A glue melter's casing needs a removable roof, 400 a year. Take the centre of the filling neck as datum, x to the right and y to the front. The walls' outer faces are at x -136.5, y 101 and y -205, front and rear level on top and the left one 2.5 mm lower, with screw holes at y 73 and -177, 8 mm below its top; on the right another roof begins at x 144. The neck, 186 x 114 mm outside, stands 7 mm above the roof. A hinged lid covers it, with two hinges on the right whose screws are at x 109, y 45 and -31, each pair 26 apart. A pump hood, 132 x 106, stands at x -54, y -123, with inward feet 16 deep at front and rear, drilled for four screws 90 apart in x and 88 in y. The pump's air cylinder and pipes, 120 x 68 in plan, rise into it, and the roof must lift off over them. Insulation below it leaves about 5 mm. Parts at 230 V lie under roof and hood, so both must be earthed through the walls.

Sheet steel of 1.5 mm, laser-cut, folded and powder-coated, does this without tooling. It measures 282 x 312, with 20 mm skirts on the left, front and rear that lap the walls and stiffen the edges. Front and rear have 1.5 mm of play, so it drops on easily. The right edge stays flat, with 0.2 mm left to the joint line, so that it meets the other roof level.

The neck's opening is 189 x 117, 1.5 mm clear all round. The pump's is 124 x 72: it passes cylinder and pipes, yet leaves metal under the hood's feet. A bar 28.5 mm wide remains between the two openings.

The hood is screwed from below through four holes, so no heads show. Two tapping screws in the left skirt hold the roof down. With these out, it lifts off with hood and lid still on it. The screws also earth roof, hood and lid, so the coat is masked round all ten screw holes, where the heads bear.

The model, in build123d:

```python
"""Casing top, lying on its outer face with y toward the front. The filling neck's centre is at x -43, y 52."""

import math
from functools import cache
from build123d import *

UP = (0, 0, 1)
RIGHT = (1, 0, 0)
BACK = (0, 1, 0)
CUT = Mode.SUBTRACT


def grid(across, along):
    return [(a, b) for a in across for b in along]


def pair(pitch, middle=0):
    return (middle - pitch / 2, middle + pitch / 2)


CLEAR = {3: 3.4, 4: 4.5, 5: 5.5, 6: 6.6, 8: 9}
TAPPING_CLEAR = 4.4
SHEET = 1.5
PLINTH = (362, 310, 138)
CASING_W = 270
CASING_X = -43
CABINET_W = 80
CABINET_X = 138
CASING_TOP = 380
TOP_SCREWS = grid(pair(250), (230,))
TOP_D, TOP_SKIRT, TOP_SPLIT = 312, 20, 101
LID = (248, 148, 27)
LID_AT = (-46, -59)
FILL_Y = -52
HINGE_Y = pair(76)
HINGE_SCREWS = grid((-12,), pair(26))
NECK = (184, 112)
PUMP_AT = (-97, 71)
TOWER_HATCH = (124, 72, 5)
TOWER_SCREWS = grid(pair(90), pair(88))


def on_z(points, z=0):
    return [(a, b, z) for a, b in points]


def shifted(points, a=0, b=0):
    return [(p + a, q + b) for p, q in points]


def facing(points, out, frame=Location()):
    """A place at each point, with its z axis along out."""
    return [frame * Plane(p, z_dir=out).location for p in points]


def outline(corners, plane=Plane.XY, radius=0):
    """A sketch through corners (a, b) or (a, b, radius)."""
    with BuildSketch(plane) as sketch:
        Polygon(*[c[:2] for c in corners], align=None)
        radii = [c[2] if len(c) > 2 else radius for c in corners]
        for r in sorted(set(radii) - {0}):
            fillet([v for v in sketch.vertices() if any(own == r and math.dist(c[:2], (v.X, v.Y)) < 1e-4 for c, own in zip(corners, radii))], r)
    return sketch.sketch


def prism(corners, axis, ends, radius=0, mode=Mode.ADD):
    """An outline drawn out along X (corners y, z), Y (corners x, z) or Z (corners x, y)."""
    plane, way = {"X": (Plane.YZ.offset(ends[0]), RIGHT), "Y": (Plane.XZ.offset(-ends[0]), BACK), "Z": (Plane.XY.offset(ends[0]), UP)}[axis]
    extrude(outline(corners, plane, radius), ends[1] - ends[0], dir=way, mode=mode)


def block(x, y, z, radius=0, mode=Mode.ADD):
    with BuildSketch(Plane((sum(x) / 2, sum(y) / 2, min(z)), RIGHT, UP)) as sketch:
        size = abs(x[1] - x[0]), abs(y[1] - y[0])
        RectangleRounded(*size, radius) if radius else Rectangle(*size)
    extrude(sketch.sketch, abs(z[1] - z[0]), mode=mode)


def turned(profile, mode=Mode.ADD):
    """A profile of (radius, z) revolved about Z."""
    revolve(outline(profile, Plane.XZ), Axis.Z, mode=mode)


def windows(points, plane, size, depth, mode=CUT):
    """Openings of (length, width, corner radius) at points of a plane, sunk behind it."""
    length, width, radius = size
    with BuildSketch(plane) as sketch:
        with Locations(*points):
            if not radius:
                Rectangle(length, width)
            elif 2 * radius < width:
                RectangleRounded(length, width, radius)
            else:
                SlotOverall(length, width)
    extrude(sketch.sketch, -depth, mode=mode)


@cache
def hole_shape(profile):
    with BuildPart() as shape:
        turned(profile)
    return shape.part


def holes(points, out, *steps, point=False, countersink=0):
    """Holes in a face that looks along out, by steps of (diameter, depth); point: they end in the drill's cone."""
    profile, z = [(0, 0)], 0
    if countersink:
        profile.append((countersink / 2, 0))
        z = (steps[0][0] - countersink) / 2
    for d, depth in steps:
        profile += [(d / 2, z), (d / 2, -depth)]
        z = -depth
    profile.append((0, z - point * d / 2 / math.tan(math.radians(59))))
    with Locations(*facing(points, out)):
        add(hole_shape(tuple(profile)), mode=CUT)


def folded(line, t, radius=None):
    """The section of a bent sheet. line runs along one face, and the metal lies to its left."""
    radius = radius or t
    ways = [(Vector(*b) - Vector(*a)).normalized() for a, b in zip(line, line[1:])]
    near, far = [], []
    for corner, before, after in zip(line, ways[:1] + ways, ways + ways[-1:]):
        left, mitre = before.cross(after).Z, Vector(0, 0, 1).cross(before + after) * (t / (1 + before.dot(after)))
        radii = (0, 0) if abs(left) < 1e-9 else (radius + t, radius) if left > 0 else (radius, radius + t)
        near.append((*corner, radii[0]))
        far.append((corner[0] + mitre.X, corner[1] + mitre.Y, radii[1]))
    return near + far[::-1]


def pan(x, y, x_flanges, y_flanges, t):
    """A sheet with its outer face on z = 0 and flanges (low side, high side; 0 for none) folded up. The corners close to 0.3."""
    def section(span, flanges):
        line = [(span[0], flanges[0]), (span[0], 0), (span[1], 0), (span[1], flanges[1])]
        return folded(list(dict.fromkeys(line)), t)

    def within(span, flanges, by):
        return (span[0] + by * bool(flanges[0]), span[1] - by * bool(flanges[1]))

    prism(section(x, x_flanges), "Y", within(y, y_flanges, 2 * t + 0.5))
    prism(section(y, y_flanges), "X", within(x, x_flanges, 2 * t + 0.5))
    for edge, inward, height in zip(x, (t, -t), x_flanges):
        if height:
            block((edge, edge + inward), within(y, y_flanges, t + 0.3), (2 * t + 0.5, height))
    for edge, inward, height in zip(y, (t, -t), y_flanges):
        if height:
            block(within(x, x_flanges, t), (edge, edge + inward), (2 * t + 0.5, height))


HINGES_AT = shifted(grid((LID[0] / 2,), HINGE_Y), *LID_AT)
CASING_LEFT, CABINET_RIGHT = CASING_X - CASING_W / 2, CABINET_X + CABINET_W / 2
casing = True

edge, side = (CASING_LEFT - 2 * SHEET, -1) if casing else (CABINET_RIGHT + 2 * SHEET, 1)
with BuildPart() as top:
    pan(sorted((edge, TOP_SPLIT + 0.2 * side)), pair(TOP_D), (TOP_SKIRT, 0)[::-side], (TOP_SKIRT, TOP_SKIRT), SHEET)
    holes([(edge, y, CASING_TOP - PLINTH[2] - z) for y, z in TOP_SCREWS], (side, 0, 0), (TAPPING_CLEAR, SHEET))
    if casing:  # openings under the lid and the pump cover
        windows([(CASING_X, -FILL_Y)], Plane.XY.offset(SHEET), (NECK[0] + 5, NECK[1] + 5, 3), SHEET)
        holes([(x + a, -y - b, SHEET) for x, y in HINGES_AT for a, b in HINGE_SCREWS], UP, (CLEAR[3], SHEET))
        windows([(PUMP_AT[0], -PUMP_AT[1])], Plane.XY.offset(SHEET), TOWER_HATCH, SHEET)
        holes(on_z(shifted(TOWER_SCREWS, PUMP_AT[0], -PUMP_AT[1]), SHEET), UP, (TAPPING_CLEAR, SHEET))

result = top.part
```
